This plate carries a floor vehicle's jacking drive; 100 yearly, indoors. Origin: lift axis; x forward, y left.

- Nut units (±105, ±105): 56 spigot, M5 on 70 circle, 1.6 kN either way.
- Guide bushings (±180, ±105): 32 body, M5 on 43 circle.
- Rails below, 30 wide, y ±150: M6 at x ±55, ±185; 6 mm dowels at x 0.
- Stops (0, ±116): M6 from below.
- Lift motor (−200, 0): 60 square, slides in from the rear; M6 on 36 × 94.
- Idlers (−150, ±48): M6.
- Turning motor (175, 0): 60 square, passes through; plug reaches y 42.
- Brackets, M6: (−226, 91), (−226, 119), (224, 0), (224, ±110).
- Edge screws, M5: rear edge x −245, y ±48; right edge y −165, x ±205.
- Tool access at centre: 140 across.
- Limits: front x 242, sides y ±170.

The plate must hold four nuts and four guides parallel, so I cut all their seats in one set-up, after laser cutting the outline. The guide seats are H7.

12 mm aluminium 6061-T6 is enough. With 1.6 kN at all four nuts, each side loads the plate with 3.2 kN. Downward, that acts 30 mm inside the rail's edge; upward, the rail screws hold the plate and it acts 45 mm inside their line, which is the worse case. The weakest section is along y = 0, where the openings leave 168 mm of width: 144 N m / 4,030 mm³ = 36 MPa. The thickness also gives the M5 and M6 screws full threads, and room for M5 threads in the edges.

A slot 70 mm wide, open to the rear, lets the lift motor slide in. The turning motor's opening is 70 × 94 mm and shifted 12 mm to the left, which clears the plug and its lead. A 160 mm hole gives the tool access.

Seat edges have 0.5 mm lead-ins. The rail holes are clearance holes, because the two dowels locate the plate.

The part in build123d (millimetres):

```python
"""Deck."""

from functools import cache
from math import cos, radians, sin
from build123d import *

SKIN = 2
BEND_R = 2
POST_Y = 150
DECK_SCREW_X = (-185, -55, 55, 185)
DOWEL_D = 6
DECK_TOP, DECK_T, DECK_X0, DECK_X1, DECK_W = 265, 12, -245, 240, 330
SLIP = 0.03
SERVO = 60
SCREW_XY = 105
HOUSING_D = 56
HOUSING_PCD = 70
LIFT_MOTOR_X = -200
MOTOR_PLATE_FIX = (36, 94)
JACK_FIX_Y = 48
JACK_TAP = 12
IDLER_AT = (-150, 48)
GUIDE_X = 180
BUSH_D = 32
BUSH_PCD = 43
LIFT_STOP_Y = 116
SWITCH_LEG = 30
MODULE = 2.5
RING_TEETH = 120
PINION_TEETH = 20
PINION_X = MODULE * (RING_TEETH + PINION_TEETH) / 2
CONTROL_SCREW_Y = (-110, 0, 110)
CANOPY_PITCH = 410
CANOPY_TAP = 10
CLEAR = {3: 3.4, 4: 4.5, 5: 5.5, 6: 6.6, 8: 9}
LEAD_IN = 0.5
PITCH = {3: 0.5, 4: 0.7, 5: 0.8, 6: 1, 8: 1.25}
X, Y, Z = Vector(1, 0, 0), Vector(0, 1, 0), Vector(0, 0, 1)
DOWN = (Align.CENTER, Align.CENTER, Align.MAX)
DECK_Z = DECK_TOP - DECK_T


def at(origin, way=Z, x=None):
    """A place whose z points along way."""
    return Plane(origin, x_dir=x, z_dir=way).location


def polar(r, angle):
    return r * cos(radians(angle)), r * sin(radians(angle))


def ring(r, count, start=45, z=0):
    return [Pos(*polar(r, start + 360 * k / count), z) for k in range(count)]


def grid(a, b, z=0):
    return [Pos(i * a / 2, j * b / 2, z) for i in (-1, 1) for j in (-1, 1)]


def pair(pitch):
    return [Pos(s * pitch / 2, 0) for s in (-1, 1)]


def on(places, *spots):
    """Each of the spots on each of the places."""
    return [p * s for p in places for s in spots]


def blind_tap(m, depth):
    """A thread of that depth, drilled three pitches deeper."""
    Cylinder(m / 2, depth, align=DOWN, mode=Mode.SUBTRACT)
    Cylinder(round(m - PITCH[m], 1) / 2, depth + 3 * PITCH[m], align=DOWN, mode=Mode.SUBTRACT)


def lead_in(part, d, z, size=LEAD_IN):
    """Chamfers the round edges of that diameter at that height."""
    chamfer([e for e in part.edges().filter_by(GeomType.CIRCLE) if abs(2 * e.radius - d) < 0.01 and abs(e.arc_center.Z - z) < 0.01], size)


NUTS = [Pos(i * SCREW_XY, j * SCREW_XY) for i, j in ((-1, -1), (1, -1), (1, 1), (-1, 1))]
GUIDES = grid(2 * GUIDE_X, 2 * SCREW_XY)
LIFT_STOPS = [Pos(0, s * LIFT_STOP_Y) for s in (-1, 1)]
DECK_HOLES = [Pos(x, s * POST_Y) for s in (-1, 1) for x in DECK_SCREW_X]
LIFT_DRIVE = Pos(LIFT_MOTOR_X, 0, DECK_TOP)
DECK_DOWELS = [Pos(0, s * POST_Y) for s in (-1, 1)]
IDLERS = [Pos(IDLER_AT[0], s * IDLER_AT[1]) for s in (1, -1)]
JACK = Pos(DECK_X0, 0, DECK_Z)
JACK_HOLES = [at((0, s * JACK_FIX_Y, DECK_T / 2), -X) for s in (-1, 1)]
SWITCH_BRACKET = Pos(-GUIDE_X - SWITCH_LEG, SCREW_XY, DECK_Z)
SWITCH_HOLES = [Pos(-16, y) for y in (-14, 14)]
CONTROL = Pos(DECK_X1 + BEND_R + SKIN, 0, DECK_TOP)
CONTROL_HOLES = [Pos(-20, y) for y in CONTROL_SCREW_Y]
CANOPY = Pos(0, -DECK_W / 2, DECK_TOP - DECK_T / 2)
CANOPY_HOLES = on(pair(CANOPY_PITCH), at((0, 0, 0), -Y))


@cache
def make_deck():
    with BuildPart() as p:
        with BuildSketch() as s:
            with Locations(((DECK_X0 + DECK_X1) / 2, 0)):
                Rectangle(DECK_X1 - DECK_X0, DECK_W)
            with Locations((DECK_X0, 0)):
                Rectangle(2 * (LIFT_MOTOR_X - DECK_X0 + SERVO / 2 + 6), SERVO + 10, mode=Mode.SUBTRACT)
            fillet(s.vertices(), 6)
            with Locations((PINION_X, 12)):
                RectangleRounded(SERVO + 10, SERVO + 34, 6, mode=Mode.SUBTRACT)
            Circle(80, mode=Mode.SUBTRACT)
        extrude(amount=-DECK_T)
        with Locations(*NUTS):
            Hole(HOUSING_D / 2)
        with Locations(*GUIDES):
            Hole(BUSH_D / 2)
        lead_in(p, HOUSING_D, 0)
        lead_in(p, BUSH_D, 0)
        with Locations(*on(NUTS, *ring(HOUSING_PCD / 2, 4)), *on(GUIDES, *ring(BUSH_PCD / 2, 4))):
            Hole(5 / 2)
        with Locations(*on([LIFT_DRIVE], *grid(*MOTOR_PLATE_FIX)), *IDLERS, *on([SWITCH_BRACKET], *SWITCH_HOLES), *on([CONTROL], *CONTROL_HOLES)):
            Hole(6 / 2)
        with Locations(*DECK_HOLES, *LIFT_STOPS):
            Hole(CLEAR[6] / 2)
        with Locations(*DECK_DOWELS):
            Hole((DOWEL_D + SLIP) / 2)
        with Locations(*on([Pos(0, 0, -DECK_TOP) * JACK], *JACK_HOLES)):
            blind_tap(5, JACK_TAP)
        with Locations(*on([Pos(0, 0, -DECK_TOP) * CANOPY], *CANOPY_HOLES)):
            blind_tap(5, CANOPY_TAP)
    return p.part


result = make_deck()
```
